A spring-loaded bolt holds each scout in its dock, and a small servo draws it back. Design the body that guides the bolt and carries the servo; a carrier has four, so 200 a year.

Take the bolt's axis as x, outward from a flat mounting face at x = 0, with z up.

- Mounting screws of 2.2 mm enter the face at y = ±9.7.
- The bolt is 10 wide and 3 high, ends at x = 15.5 and slides 3.5 mm outward.
- Its 4 mm spring sits between x = 14 and 24.5, and pushes with 1.7 to 2.5 N.
- The servo's axis is along y at x = 10, z = -9.5. Its ears bear on y = 8.5, with 1.7 mm screws at x = 3.5 and 27.5; its case is 20 x 8.4 mm.
- Its 3.5 mm wide horn reaches up into the bolt and pushes with up to 6.3 N.

A shell passes 3.8 mm above the axis at x = 25.8. Expect dust.

Guide, spring seat and servo mount must line up, so they are one piece. A blind spring bore inside a flat slide suits a PA12 powder print, made with the slide level.

The slide is 10.5 x 3.5 mm, which gives the bolt 0.25 mm all round and room for a little dust. A 4.4 mm bore runs on behind it and ends in a 1.3 mm wall that takes the spring. The body is 6.2 mm high, so its top stays 0.6 mm under the shell. Its side walls are 1.5 mm.

A 2 mm flange takes the two mounting screws. Below the slide hangs a fork 4.5 mm thick, with pilot holes for the servo's ears. Its 20.3 mm gap is open at the bottom, so the servo goes in from below with its horn fitted. A window 4 mm wide and 10.5 mm long lets the horn swing into the bolt.

CAD program (OpenSCAD, mm):

```openscad
// Latch housing.

$fn = 96;

PILOT_17 = 1.3;
PAD_X = 149.5;
BOLT_T = 3;
BOLT_TRAVEL = 3.5;
BOLT_W = 10;
BOLT_WINDOW_W = 4;
SPRING_X = [163.5, 174];
SPRING_D = 4;
HORN_X = 159.5;
HORN_L = 9.5;
LATCH_FLANGE = 2;
LATCH_SCREW_Y = 9.7;
MICRO_EAR_Y = 8.5;
MICRO_HOLES = [-6.5, 17.5];  // 4 g servo: screws 24 apart

horn = HORN_X - PAD_X;
end = SPRING_X[1] - PAD_X;
half = BOLT_W / 2 + 0.25;
eps = 0.01;

// Extrudes a YZ profile along +x, starting at x.
module station(x, length) {
    translate([x, 0, 0])
        rotate([90, 0, 90])
            linear_extrude(length)
                children();
}

// A rectangle between two pairs of limits.
module span(xs, ys) {
    translate([xs[0], ys[0]])
        square([xs[1] - xs[0], ys[1] - ys[0]]);
}

module flange() {
    station(0, LATCH_FLANGE)
        difference() {
            hull()
                for (y = [-LATCH_SCREW_Y, LATCH_SCREW_Y])
                    translate([y, 0]) circle(d = 6.2);
            for (y = [-LATCH_SCREW_Y, LATCH_SCREW_Y])
                translate([y, 0]) circle(1.2);
        }
}

// a fork for the servo's ears
module fork() {
    translate([0, MICRO_EAR_Y, 0])
        rotate([90, 0, 0])
            linear_extrude(4.5)
                difference() {
                    span([0.3, horn + MICRO_HOLES[1] + 3], [-HORN_L - 3.5, -2.6]);
                    span([horn + MICRO_HOLES[0] + 1.85, horn + MICRO_HOLES[1] - 1.85],
                         [-HORN_L - 5, -HORN_L + 4.4]);
                    for (x = MICRO_HOLES)
                        translate([horn + x, -HORN_L]) circle(PILOT_17 / 2);
                }
}

difference() {
    union() {
        station(0, end + 1.3)
            square([2 * half + 3, 6.2], center = true);
        flange();
        fork();
    }

    // bolt slide and spring bore
    station(-eps, end + eps) {
        square([2 * half, BOLT_T + 0.5], center = true);
        circle(SPRING_D / 2 + 0.2);
    }

    // window for the servo horn
    translate([0, 0, -5])
        linear_extrude(5)
            span([horn - 4, horn + BOLT_TRAVEL + 3],
                 [-BOLT_WINDOW_W / 2, BOLT_WINDOW_W / 2]);
}
```
